We need a 254 mm propeller for a quadcopter, turning anticlockwise seen from above, that lifts nearly 40 N at 14,300 rpm for a torque of 0.64 N m. It sits on a serrated 14 mm seat round a 5 mm shaft that stands 16 mm above it, and is clamped by an M5 nut, 7.1 mm high with an 11.8 mm flange, so that friction on the seat drives it. The motor's 37.3 mm wide top lies 4 mm below the seat, and the next propeller's axis is 271 mm away. Pilots break them often, so they must be cheap; 20,000 a year of this hand, flown outdoors.

Cheap and stiff means one moulding in PA6-GF30, gated on the axis so that all three blades fill alike. The pitch is 127 mm, which would advance 30 m/s at full speed.

The blades are flat underneath and cambered on top. They thin from 5 mm at the root to 0.9 mm at the tip, because each section has to hold everything outside it. I estimate about 45 MPa at full speed and thrust, still to be tested. True pitch would stand the inner blade very steep, so its angle is held at 24 degrees and eases back towards flat near the hub, where the blade also has to clear the motor's top. A 1.5 mm fillet blends it in.

The hub is 19 mm wide and 9 mm high, with a 5.1 mm bore. The nut sits in a recess 1 mm deep, at 8 mm, so it ends at 15.1 mm, within the shaft's 16 mm. Six pockets from below keep the hub's walls thin, so it cools evenly.

The model, in build123d:

```python
"""Propeller CCW."""

import functools
import math
from build123d import *

LEAD_IN = 0.3
PROP_D, PROP_PITCH, BLADES = 254, 127, 3
HUB_D, HUB_H, HUB_BORE, HUB_DRAFT = 19, 9, 5.1, 1
NUT_SEAT_D, NUT_SEAT_Z = 14.5, 8  # the nut sits in a recess, inside the hub's rim
HUB_POCKETS, HUB_POCKET_D, HUB_POCKET_R, HUB_POCKET_H = 6, 2.8, 5.8, 5.5
ROOT_ANGLE, ROOT_R = 24, 28  # inside this radius the blade twists back toward flat
ROOT_FILLET, ROOT_ARC, EDGE_LAND = 1.5, 112, 0.5
UPPER_SHARE = 1  # of the thickness over the chord: a flat-bottomed, cambered section
BLADE = [  # radius, leading edge, trailing edge, height of the leading edge, thickness
    (6, 6.5, -6.5, 2.9, 5), (17, 7.6, -7.2, 4.1, 4.8), (28, 9.2, -8.6, 5.8, 4.1), (39, 10.4, -9.4, 6.4, 3.4),
    (50, 10.8, -8.9, 6.5, 3), (61, 11, -8.1, 6.5, 2.7), (72, 10.8, -7.2, 6.6, 2.3), (83, 10.2, -6.3, 6.6, 2),
    (94, 9.1, -5.4, 6.6, 1.7), (105, 7.6, -4.5, 6.5, 1.5), (116, 5.6, -3.6, 6.4, 1.2), (123, 3.7, -3, 6.3, 1),
    (PROP_D / 2, 0.8, -2.6, 6, 0.9)]
UP = (Align.CENTER, Align.CENTER, Align.MIN)


def section(points):
    """Half a section (radius, height) to revolve about z."""
    with BuildSketch(Plane.XZ, mode=Mode.PRIVATE) as sketch:
        with BuildLine():
            Polyline(points, close=True)
        make_face()
    return sketch.sketch


def chord_line(row):
    """Leading and trailing edge of a blade's section, at the propeller's pitch."""
    r, lead, trail, high, _ = row
    slope = min(PROP_PITCH / (2 * math.pi * r), math.tan(math.radians(ROOT_ANGLE)) * min(r / ROOT_R, 1))
    return Vector(r, lead, high), Vector(r, trail, high - (lead - trail) * slope)


def airfoil(row):
    lead, trail = chord_line(row)
    sides = []
    for way, share in ((1, UPPER_SHARE), (-1, 1 - UPPER_SHARE)):
        land, bulge = Vector(0, 0, way * EDGE_LAND / 2), Vector(0, 0, way * share * (row[4] - EDGE_LAND))
        sides.append([lead + (trail - lead) * u + land + bulge * k for u, k in ((0, 0), (0.04, 1.4), (0.45, 1.25), (1, 0))])
    upper, lower = sides
    return Face(Wire([Edge.make_bezier(*upper), Edge.make_line(upper[-1], lower[-1]), Edge.make_bezier(*lower[::-1]), Edge.make_line(lower[0], upper[0])]))


@functools.cache
def make_propeller_ccw():
    """At full speed and thrust a blade carries 41 to 46 MPa, evenly from its root to half its length."""
    top, bore, c = HUB_D / 2 - HUB_H * math.tan(math.radians(HUB_DRAFT)), HUB_BORE / 2, LEAD_IN
    hub = section([(bore + c, 0), (HUB_D / 2, 0), (top, HUB_H), (NUT_SEAT_D / 2 + c, HUB_H), (NUT_SEAT_D / 2, NUT_SEAT_Z), (bore, NUT_SEAT_Z), (bore, c)])
    with BuildPart(mode=Mode.PRIVATE) as blade:  # blended into the piece of the hub that it stands on
        revolve(Rot(0, 0, -ROOT_ARC / 2) * hub, Axis.Z, ROOT_ARC)
        loft([airfoil(row) for row in BLADE])
        fillet(blade.edges(Select.NEW), ROOT_FILLET)
    with BuildPart() as propeller:
        revolve(Rot(0, 0, 180) * hub, Axis.Z)
        with PolarLocations(0, BLADES):
            add(blade.part)
        with PolarLocations(HUB_POCKET_R, HUB_POCKETS, 180 / HUB_POCKETS):
            Cone(HUB_POCKET_D / 2, HUB_POCKET_D / 2 - 0.1, HUB_POCKET_H, align=UP, mode=Mode.SUBTRACT)
    return propeller.part


result = make_propeller_ccw()
```
